Design the piston rod of a crane's hand-pumped ram. It pushes with up to 60 kN, and at full stroke the ram is 1,480 mm long between its two pivots. Buckling is the worry.

Datum: the rod's inner end face, where the piston sits. The piston screws in with an M16 stud, 20 mm long. The cylinder's bore is 40 mm. The outer pivot is 762 mm from the datum: a greased sleeve, 24.5 mm across, clamped between two lugs 37 mm apart. The boom's underside passes 37 mm beyond that pivot.

Seals, guide ring and wiper will be bought to suit your diameter. At assembly they slide on over the inner end. The rod stands out in damp, gritty air. We need 2,000 a year.

Buckling sets the diameter. Even taken as a plain 35 mm bar, pinned over the full 1,480 mm, it would carry π² x 210,000 x 73,660 / 1,480² = 70 kN. A 32 mm bar would carry 49 kN on the same sum, less than the load. The cylinder is stiffer than the rod, so the real ram does better; a type test must confirm it. 35 mm also fits the lugs with 1 mm a side.

I use ground shafting, hard chromed against grit and rust, so the sealing face comes nearly finished.

The inner end is tapped M16, 24 mm deep, for the 20 mm stud. A taper, 4 mm long and 0.45 mm deep, leads the seals on.

The outer end has a 25 mm cross hole for the sleeve, which bears on it with 60 kN / (24.5 x 31.9) = 77 MPa; 31.9 mm is the round rod's mean thickness over the sleeve's width. The rod ends 22 mm beyond the hole's centre. Its corners turn at a radius of 28 mm and clear the boom.

The part in OpenSCAD (millimetres):

```openscad
// Rod.

$fn = 96;

PIVOT_HOLE = 25;
FOOT_TOP = 40;
ROD_D = 35;
STROKE = 600;
SEAT_Z = 26;
NUT_Z = 672;
NUT_ROOF = 6;
NUT_GAP = 2;  // between the cylinder's end and the nut that closes it
BARREL_L = NUT_Z + NUT_ROOF - NUT_GAP - SEAT_Z;
PISTON_L = BARREL_L + NUT_GAP - STROKE;
PISTON_STUD = [16, 20];
ROD_TAP = [PISTON_STUD[0], 24];  // diameter, depth
ROD_CORE = [14, 30];
LEAD_IN = 4;
LEAD_DEEP = 0.45;
RAM_SHUT = 880;
ROD_END = 22;
ROD_L = RAM_SHUT - FOOT_TOP - SEAT_Z - PISTON_L;
eps = 0.01;

// Length of a 118 degree drill point.
function point(d) = d / 2 / tan(59);

// A solid of revolution about z, from [diameter, z] corners in rising order.
module turned(profile) {
    rotate_extrude()
        polygon(concat(
            [[0, profile[0][1]]],
            [for (p = profile) if (p[0] > 0) [p[0] / 2, p[1]]],
            [[0, profile[len(profile) - 1][1]]]
        ));
}

// Holes right through along y, at [x, z].
module cross_holes(d, places) {
    for (p = places)
        translate([p[0], 0, p[1]])
            rotate([90, 0, 0])
                cylinder(d = d, h = 200, center = true);
}

// A blind hole with the drill's point.
module drilled(d, depth) {
    turned([[d, -eps], [d, depth], [0, depth + point(d)]]);
}

difference() {
    turned([[ROD_D - 2 * LEAD_DEEP, 0], [ROD_D, LEAD_IN], [ROD_D, ROD_L + ROD_END]]);
    drilled(ROD_CORE[0], ROD_CORE[1]);
    translate([0, 0, -eps])
        cylinder(d = ROD_TAP[0], h = ROD_TAP[1] + eps);
    cross_holes(PIVOT_HOLE, [[0, ROD_L]]);
}
```
